- Removable cover for the right half of a cart's front end. It keeps feet and debris away from a drive wheel and lets an alarm lamp be seen.
- Datum: the cart's centre line and the floor.
- The control recess starts at 216 mm, the cart's side is at 1,085 mm, and the frame above starts at 360 mm. Leave at least 45 mm to the floor.
- Posts behind it have M6 threads at 233, 657 and 1,070 mm, at heights of 72 and 338 mm.
- The lamp, 54 mm across and 56 mm tall, is centred at 332 mm with its foot 236 mm up. Its bracket, 49 mm wide, hooks over a sill at 232 mm.
- Two M4 screws hold the bracket from the front, 15.5 mm either side of the lamp's centre, at 222 mm.
- One person takes the cover off by hand. 60 a year.

A flat sheet is enough here, because three posts already support it at spans of 424 and 413 mm. In 3 mm S235 it stands up to knocks and weighs about 6 kg, an easy lift for one person.

It measures 869 × 309 mm. The lower edge is 50 mm above the floor, and a 1 mm seam separates it from the frame. The six screw holes are 7.1 mm for M6, to forgive posts that moved in welding.

The window is 75 × 64 mm with 6 mm corners. It shows the whole lamp and lets the bracket in. Sheet this thin holds little M4 thread, so two 5.4 mm holes below the sill take clinch nuts, and the screws go in from the front.

Everything is laser-cut, and the two nut holes are then reamed. The outline and window have their edges broken by 0.5 mm, since hands touch them and paint is thin on a sharp edge.

CAD program (CadQuery, mm):

```python
"""Right cover, lying on its inner face: x runs from the cart's centre line, y is the height above the floor."""

import cadquery as cq

SIDES = (-1, 1)
CLEAR = {3: 3.4, 4: 4.5, 5: 5.5, 6: 6.6, 8: 9, 10: 11, 12: 13.5, 16: 17.5, 20: 22}
EDGE_BREAK = 0.5  # cut edges that a hand meets are broken at 45 degrees before painting
CLINCH_HOLE = {3: 4.2, 4: 5.4}
DECK_W = 2200
DECK_TOP = 500
PLATE = 14
LIP = 15
BAND_H = 126
CLEARANCE = 50
UNDER = DECK_TOP - PLATE
BAND_FOOT = UNDER - BAND_H
SIDE_X = DECK_W / 2 - LIP
COVER_T, SEAM = 3, 1
RECESS_W = 432
POST_HOLE = 15
COVER_SCREW_INSET, COVER_SCREW_EDGE, END_POST_X = 22, 12, 657
WINDOW_X, WINDOW_R = 332, 6
LAMP_WINDOW = (75, 64, 232)
BRACKET_SCREW_Z = -10
BRACKET_SCREW_EDGE = 9
LAMP_BRACKET_W = 49
POST_L = BAND_FOOT - CLEARANCE
COVER_SCREW_Z = (CLEARANCE + COVER_SCREW_INSET, BAND_FOOT - COVER_SCREW_INSET)
FACE_X = SIDE_X - COVER_T
RECESS_POST_X = RECESS_W / 2 + 2
END_COLUMNS = (RECESS_POST_X + POST_HOLE, END_POST_X, FACE_X - COVER_SCREW_EDGE)


def break_edges(part):
    """Chamfers a flat plate's cut edges on both faces."""
    return part.faces("|Z").edges().chamfer(EDGE_BREAK)


def bracket_screws(x, window, width):
    return [(x + s * (width / 2 - BRACKET_SCREW_EDGE), window[2] + BRACKET_SCREW_Z) for s in SIDES]


LAMP_SCREWS = bracket_screws(WINDOW_X, LAMP_WINDOW, LAMP_BRACKET_W)
x0 = RECESS_W / 2
x1 = SIDE_X

width, height, sill = LAMP_WINDOW
window = (
    cq.Workplane("XY", origin=(WINDOW_X, sill + height / 2, 0))
    .rect(width, height)
    .extrude(COVER_T)
    .edges("|Z")
    .fillet(WINDOW_R)
)

part = (
    cq.Workplane("XY", origin=(x0, CLEARANCE, 0))
    .box(x1 - x0, POST_L - SEAM, COVER_T, centered=False)
    .cut(window)
)

# the round holes keep sharp edges
result = (
    break_edges(part)
    .copyWorkplane(cq.Workplane("XY", origin=(0, 0, COVER_T)))
    .pushPoints([(x, z) for x in END_COLUMNS for z in COVER_SCREW_Z])
    .hole(CLEAR[6] + SEAM / 2)
    .copyWorkplane(cq.Workplane("XY", origin=(0, 0, COVER_T)))
    .pushPoints(LAMP_SCREWS)
    .hole(CLINCH_HOLE[4])
)
```
